This panel closes the sloping top of a benchtop microplate washer, which holds a mains supply. It carries display, circuit board and key film. Origin: its centre on the seat; x right, y up the slope, mm.

- Seat: recess 154.4x172.4, R18.2, 1.5 deep, round a 140x160 opening.
- Display: body 105.5x67.2 at (-10.5, 31); its glass, 95.4x53.4 at (-10.5, 29.5), stands 2 proud.
- Board, behind: 3.2 mm fixing holes at (-60.5, -68.5), (-60.5, -20), (-12, -12), (-12, -62), (33, -18), (33, -56), (60.5, 2), (60.5, 58.5).
- Switches: 9.6 tall on the board, ending 0.5 above the panel's front. Stems, 3.5 across: x -52.5/-38.3/-24.1 at y -12/-28/-44/-60; (12.5, -35.5) and four around it at 16; x 50.5 at y 51/37/23/9/-12/-35/-58.
- Film: 133x147, centred on the front.

We build 1,000 a year. Fingers press keys with 3.3 N. It is wiped with mild detergent.

Display, board and film all take their places from this one plate. Injection moulding forms the window, 24 stem holes, display frame and board bosses together. The material is ABS V0, flame-retardant because the plate closes a housing with mains inside.

The plate is 154 x 172 mm, which leaves 0.2 mm all round. At 2 mm thick it brings the display's glass flush with its front. The window leaves 0.3 mm round the glass, and a frame 2 mm deep behind it locates the display's body.

The eight bosses set the height of the switches: 9.6 - 0.5 - 2 = 7.1 mm. Their 2.3 mm pilot holes take thread-forming screws and stop at the plate, so the front stays closed. A key press pushes the board away from the bosses, and the screws hold it. Any sink marks over the bosses lie under the film.

The stem holes are 9 mm, 2.75 mm clear of each stem.

The part in build123d (millimetres):

```python
"""Fascia."""

from build123d import *

DRAFT = 1
PILOT = 2.3
FASCIA_W = 154
FASCIA_D = 172
FASCIA_R = 18
FASCIA_T = 2
EMBOSS = 0.6
WINDOW, WINDOW_AT, DISPLAY, DISPLAY_AT = (96, 54), (-10.5, 29.5), (105.5, 67.2), (-10.5, 31)
KEYS = ([((-52.5 + 14.2 * i, -12 - 16 * j), 12, 13, 1.5) for j in range(4) for i in range(3)]  # place, width, depth, corner
        + [((12.5 + 16 * i, -35.5 + 16 * j), 11.5, 11.5, 1.5) for i, j in ((-1, 0), (0, 1), (0, 0), (0, -1), (1, 0))]
        + [((50.5, 51 - 14 * j), 15, 10, 1.5) for j in range(4)]
        + [((50.5, -12 - 23 * j), 15, 15, 7.5) for j in range(3)])
SWITCH_H = 9.6
KEY_GAP = 0.1
BOSS_H = SWITCH_H + KEY_GAP - FASCIA_T - EMBOSS
MAIN_HOLES = [(-60.5, -68.5), (-60.5, -20), (-12, -12), (-12, -62), (33, -18), (33, -56), (60.5, 2), (60.5, 58.5)]
CUT = Mode.SUBTRACT


def slab(width, depth, radius, z, height, centre=(0, 0), taper=0, mode=Mode.ADD, plane=Plane.XY):
    with BuildSketch(plane.offset(z)) as plan, Locations(centre):
        if width == depth == 2 * radius:
            Circle(radius)
        elif radius:
            RectangleRounded(width, depth, radius)
        else:
            Rectangle(width, depth)
    return extrude(plan.sketch, height, taper=taper, mode=mode)


def rod(d, z, height, centres=((0, 0),), taper=0, mode=Mode.ADD, plane=Plane.XY):
    with BuildSketch(plane.offset(z)) as plan, Locations(*[tuple(c) for c in centres]):
        Circle(d / 2)
    return extrude(plan.sketch, height, taper=taper, mode=mode)


def holes(d, centres, plane=Plane.XY, z=-500, depth=1000):
    rod(d, z, depth, centres, mode=CUT, plane=plane)


with BuildPart() as fascia:
    slab(FASCIA_W, FASCIA_D, FASCIA_R, 0, FASCIA_T, taper=DRAFT)
    slab(DISPLAY[0] + 2.8, DISPLAY[1] + 2.8, 1, 0, -2, DISPLAY_AT, DRAFT)  # frame that locates the display
    slab(DISPLAY[0] + 0.4, DISPLAY[1] + 0.4, 0, -2, 2, DISPLAY_AT, DRAFT, CUT)
    slab(*WINDOW, 0.5, 0, FASCIA_T, WINDOW_AT, -DRAFT, CUT)
    holes(9, [key[0] for key in KEYS])
    rod(6.2, 0, -BOSS_H, MAIN_HOLES, DRAFT)
    holes(PILOT, MAIN_HOLES, z=-BOSS_H, depth=BOSS_H)

result = fascia.part
```
